Please design the piece that holds the front end of a delivery robot's battery. The battery weighs 4.5 kg and is 116 mm wide and 62 mm high, with edges rounded to 3 mm. It is pushed in from the rear along a flat steel plate, has to stop at a fixed place, and must come out again without tools at this end. A separate clamp holds its rear.

Take the battery's front face, its middle line and the plate's top as datum. The plate has M4 threads 17 and 67 mm behind the face, 75 mm to either side. A computer stands 7 mm ahead of the face.

When the robot hits a wall, reckon with 5 g forwards, about 220 N. 300 a year.

A bridge over the battery with a stop at its front does both jobs in one piece of 2 mm DC01, laser-cut, bent and zinc plated. No tool is needed for 300 a year.

The hat section is 76 mm long and leaves 0.5 mm beside and above the battery, so it slides but can't rattle far. The inner bends of 2 mm stay clear of the battery's 3 mm edges. The feet reach 84 mm from the middle and take four M4 screws in 4.5 mm holes.

At the front a tab 90 mm wide is bent down over the top 26.5 mm of the battery's face. If all 220 N landed on its lower edge, 28 mm down, the bend would see 220 × 28 / 60 = 103 MPa, below the steel's yield. The tab is 2 mm thick, so 5 mm stays free to the computer.

The model, in FreeCAD:

```python
"""Battery strap. The battery slides in under it, as far as the tab at its front.

The front is -x. The origin lies on the middle line, 42 mm behind the battery's front face and 73 mm below the plate's top.
"""

import FreeCAD as App
import Part
from FreeCAD import Vector

SIDES = (-1, 1)
CLEAR = {3: 3.4, 4: 4.5, 5: 5.5, 6: 6.6}  # clearance holes, ISO 273 medium
SHEET = 2
CASTER_H = 68
PLATE_T = 5
CHASSIS_Z = CASTER_H
CHASSIS_TOP = CHASSIS_Z + PLATE_T
BATTERY, BATTERY_X, BATTERY_PLAY = (280, 116, 62), (-95, 185), 0.5  # it slides out to the rear
STRAP_W, STRAP_FOOT, STRAP_SCREW, STRAP_TAB = 76, 84, (25, 75), (90, 28)


def corners(x, y):
    return [(sx * x, sy * y) for sx in SIDES for sy in SIDES]


STRAP_X = BATTERY_X[0] + 2 * SHEET + STRAP_W / 2


def folded(points, across, t=SHEET, r=SHEET):
    """Sheet with square bends whose middle runs through points, with inner bend radius r.

    Its width is the vector across, centred on the points.
    """
    p = [Vector(*q) for q in points]
    ways = [(b - a).normalize() for a, b in zip(p, p[1:])]
    half = [way.cross(across).normalize() * (t / 2) for way in ways]
    back = r + t / 2
    faces = []
    for s in SIDES:
        edges = []
        last = p[0] + half[0] * s
        for k, corner in enumerate(p[1:-1]):
            start = corner - ways[k] * back + half[k] * s
            end = corner + ways[k + 1] * back + half[k + 1] * s
            centre = corner + (ways[k + 1] - ways[k]) * back
            middle = centre + (ways[k] - ways[k + 1]).normalize() * (start - centre).Length
            edges.append(Part.LineSegment(last, start).toShape())
            edges.append(Part.Arc(start, middle, end).toShape())
            last = end
        edges.append(Part.LineSegment(last, p[-1] + half[-1] * s).toShape())
        faces.append(edges)
    first, final = [Part.LineSegment(p[k] - half[k], p[k] + half[k]).toShape() for k in (0, -1)]
    section = Part.Face(Part.Wire(faces[0] + [final] + faces[1][::-1] + [first]))
    return section.translated(across * -0.5).extrude(across)


def hat(length, inner_y, foot_y, foot_z, crown_z, screws):
    """Hat section: the undersides of its feet lie on foot_z, that of its crown on crown_z."""
    y, z, crown = inner_y + SHEET / 2, foot_z + SHEET / 2, crown_z + SHEET / 2
    part = folded(
        [(0, -foot_y, z), (0, -y, z), (0, -y, crown), (0, y, crown), (0, y, z), (0, foot_y, z)],
        Vector(length, 0, 0),
    )
    holes = [Part.makeCylinder(CLEAR[4] / 2, SHEET, Vector(u, v, foot_z)) for u, v in screws]
    return part.cut(holes)


BATTERY_TOP = CHASSIS_TOP + BATTERY[2]

x, z = BATTERY_X[0] - STRAP_X - SHEET / 2, BATTERY_TOP + BATTERY_PLAY + SHEET / 2
strap = hat(STRAP_W, BATTERY[1] / 2 + BATTERY_PLAY, STRAP_FOOT, CHASSIS_TOP, BATTERY_TOP + BATTERY_PLAY, corners(*STRAP_SCREW))
tab = folded([(x, 0, z - STRAP_TAB[1]), (x, 0, z), (0, 0, z)], Vector(0, STRAP_TAB[0], 0))

result = strap.fuse(tab).removeSplitter()
Part.show(result)
```
